- One of four landing legs under a farm drone, sloping 26° from vertical: 19° seen from the front, with the rest fore and aft.
- Datum: where the leg's axis meets the body's floor; distances run down the axis.
- Top: a socket of 22.25 mm bore, seat at 12 mm, two parallel M4 cross bolts at 34 and 52 mm.
- A clamp for a level crossbar grips the leg at 305 mm and ties it to the opposite leg.
- Bottom: a clamp holds it to a 22 mm skid tube whose axis is at 545 mm. Two opposed 4.7 mm pegs key the leg at 513 mm. Seen along the leg, they lie 42° to one side of the bolts' line at two diagonally opposite corners and 42° to the other side at the other two.
- Design landing: 830 N upward at the skid, with the same on the opposite leg. The skid holds the leg fore and aft.
- Wet, salty dust; 12,000 a year.

The load is bending. Between skid and crossbar the leg runs 74 mm sideways, so a hard landing puts 830 x 0.0744 = 62 N m into it at the bar.

A 22 mm tube with a 1.5 mm wall has a section modulus of 464 mm³, which gives 133 MPa. 6063-T6 yields at about 170. A 1 mm wall would reach 186 and bend.

Straight stock tube needs no tooling. It is sawn to 517.5 mm, drilled in a jig and anodised. The lower end stops 15.5 mm short of the skid's axis, so that the sloping tube clears the skid.

Two 4.5 mm cross holes take the upper bolts. At the foot, two 5 mm holes cross at the same height, 42° either side of the bolts' line. Each corner uses one of them, so a single leg fits all four places. The spare hole costs little strength there, as the bending is small near the skid.

The part in build123d (millimetres):

```python
"""Leg."""

import math
from collections import namedtuple
from build123d import *

CLEAR = {3: 3.4, 4: 4.5, 5: 5.5, 6: 6.6}  # ISO 273 clearance holes
SIDES = (1, -1)
UP = (0, 0, 1)
DOWN = (0, 0, -1)
FLOOR_Z = 505
LEG_D, LEG_WALL, LEG_LEAN = 22, 1.5, 19
LEG_SPLAY = math.degrees(math.atan(math.sin(math.radians(LEG_LEAN))))
LEG_TILT = math.degrees(math.acos(math.cos(math.radians(LEG_LEAN)) * math.cos(math.radians(LEG_SPLAY))))
TRACK = 622
SKID_Z = 15
GEAR_Y = 20
LEG_PITCH = 324
LEG_X = TRACK / 2 - (FLOOR_Z - SKID_Z) * math.tan(math.radians(LEG_LEAN))
LEG_SPAN = (FLOOR_Z - SKID_Z) / math.cos(math.radians(LEG_TILT))
TEE_SEAT = 15.5
TEE_PEG = (32, 5)  # along the branch and across: it keys the tube's end
SOCKET_SEAT = 12
SOCKET_BOLTS = (34, 52)
Bore = namedtuple("Bore", "at along d depth kind", defaults=["drill"])  # kind: drill, ream or tap


def point(place, *xyz):
    return tuple(round(v, 3) for v in (place * Pos(*xyz)).position)


def way(place, *xyz):
    return tuple(round(v, 6) for v in (place * Pos(*xyz)).position - place.position)


def pad(sketch, z0, z1, draft=0, on=Plane.XY, mode=Mode.ADD):
    """Extrudes a sketch from z0 to z1 of a plane; with draft it narrows toward z1."""
    face = Pos(Z=z0) * sketch
    face = face if face.normal_at().Z * (z1 - z0) > 0 else -face
    return extrude(on * face, amount=abs(z1 - z0), taper=draft, mode=mode)


def rod(at, along, d, length):
    return Solid.make_cylinder(d / 2, length, Plane(at, z_dir=along))


def drill(bores):
    add([rod(b.at, b.along, b.d, b.depth) for b in bores], mode=Mode.SUBTRACT)


CORNERS = [(sx, sy) for sx in SIDES for sy in (-1, 1)]
LEG_TOPS = [Pos(sx * LEG_X, GEAR_Y + sy * LEG_PITCH / 2, FLOOR_Z) * Rot(Z=math.degrees(math.atan2(sy, sx))) for sx, sy in CORNERS]
LEG_AXIS = Rot(Y=180 - LEG_TILT)
LEGS = [top * LEG_AXIS for top in LEG_TOPS]


def tee_place(at, branch, through):
    branch, through = Vector(branch), Vector(through)
    return Location(Plane(at, x_dir=branch, z_dir=branch.cross(through * math.copysign(1, through.dot(branch)))))


SKID_TEES = [tee_place(point(leg, 0, 0, LEG_SPAN), way(leg, *DOWN), (0, 1, 0)) for leg in LEGS]


def tube(d, wall, z0, z1):
    with BuildSketch() as ring:
        Circle(d / 2)
        Circle(d / 2 - wall, mode=Mode.SUBTRACT)
    return pad(ring.face(), z0, z1)


LEG_ENDS = (SOCKET_SEAT, LEG_SPAN - TEE_SEAT)
LEG_BORES = [Bore((LEG_D / 2, 0, z), (-1, 0, 0), CLEAR[4], LEG_D + 2) for z in SOCKET_BOLTS]
PEG_WAYS = [Vector(way(leg.inverse() * tee, *UP)) for leg, tee in zip(LEGS[:2], SKID_TEES)]  # one leg serves all four corners
LEG_BORES += [Bore((v.X * LEG_D / 2, v.Y * LEG_D / 2, LEG_SPAN - TEE_PEG[0]), (-v.X, -v.Y, 0), TEE_PEG[1], LEG_D + 2) for v in PEG_WAYS]

with BuildPart() as leg:
    tube(LEG_D, LEG_WALL, *LEG_ENDS)
    drill(LEG_BORES)

result = leg.part
```
